Operators in clean-room gloves open a plastic door by this handle, usually with about 10 N. While the machine runs the door is locked, and someone will tug at it: allow 150 N. The door is 12 mm thick and has two 5.5 mm holes, 96 mm apart one above the other, counterbored from behind so that 6 mm remains under the screw heads. The handle's middle lies 13 mm from the door's free edge, and it mustn't overhang that edge. It gets splashed with water and wiped with alcohol. 200 a year.

A bow-shaped handle suits gloves: 76 mm of clear length and 24 mm of depth behind the grip. I mill it from 16 mm polypropylene plate lying on its side, so the whole outline is cut in one pass round. A mould wouldn't pay at 200 a year.

At 16 mm wide it ends 5 mm short of the door's edge. The two feet are 20 mm long and centred on the holes. Each has an M5 thread 16 mm deep, so a 20 mm screw from behind enters 14 mm and no head shows in front.

The grip is 12 mm thick. With 150 N at its middle, between screws 96 mm apart, the stress is about 3,600 / 384 = 9 MPa, well below polypropylene's yield of some 30 MPa. Edges that a hand touches are rounded to 2 mm.

The model, in OpenSCAD:

```openscad
// Door handle.

$fn = 96;

eps = 0.01;

M5 = [0.8, 4.2];  // pitch, tap drill
RUN_OUT = 2.5;  // pitches of drilled hole under a blind thread
HANDLE = [16, 116, 36];
HANDLE_SCREW_V = 48;
HANDLE_EDGE_R = 2;

wide = HANDLE[0];
long = HANDLE[1];
high = HANDLE[2];

outer_r = 14;
inner_r = 8;
inner_long = 4 * HANDLE_SCREW_V - long;
inner_high = high - 12;

module drill(d, depth) {
    translate([0, 0, -eps]) cylinder(d = d, h = depth + eps);
}

// Blind thread with its tap drill's run-out.
module tapped(d, thread, depth) {
    drill(d, depth);
    drill(thread[1], depth + RUN_OUT * thread[0]);
}

module rounded_section(length) {
    offset(r = HANDLE_EDGE_R) offset(delta = -HANDLE_EDGE_R)
        square([length, wide], center = true);
}

// Section of the opening from its middle to its wall, flared at both faces.
module flared_section(reach) {
    r = HANDLE_EDGE_R;
    flat = wide / 2 - r;
    step = 360 / $fn;
    polygon(concat(
        [[0, -wide / 2 - eps], [reach + r, -wide / 2 - eps]],
        [for (a = [-90 : step : 0]) [reach + r - r * cos(a), -flat + r * sin(a)]],
        [for (a = [0 : step : 90]) [reach + r - r * cos(a), flat + r * sin(a)]],
        [[reach + r, wide / 2 + eps], [0, wide / 2 + eps]]
    ));
}

module body() {
    hull() {
        linear_extrude(high - outer_r) rotate(90) rounded_section(long);
        for (s = [-1, 1])
            translate([0, s * (long / 2 - outer_r), high - outer_r])
                rotate([0, 90, 0]) rotate_extrude() intersection() {
                    rounded_section(2 * outer_r);
                    translate([0, -wide / 2]) square([outer_r, wide]);
                }
    }
}

module opening() {
    straight = inner_long - 2 * inner_r;

    // between the legs
    translate([0, 0, -eps]) linear_extrude(inner_high - inner_r + eps)
        for (a = [90, -90]) rotate(a) flared_section(inner_long / 2);

    // under the grip
    rotate([-90, -90, 0])
        linear_extrude(straight, center = true) flared_section(inner_high);

    // corners
    for (s = [-1, 1])
        translate([0, s * straight / 2, inner_high - inner_r])
            rotate([0, 90, 0]) rotate_extrude() flared_section(inner_r);
}

difference() {
    body();
    opening();
    for (s = [-1, 1])
        translate([0, s * HANDLE_SCREW_V, 0]) tapped(5, M5, 16);
}
```
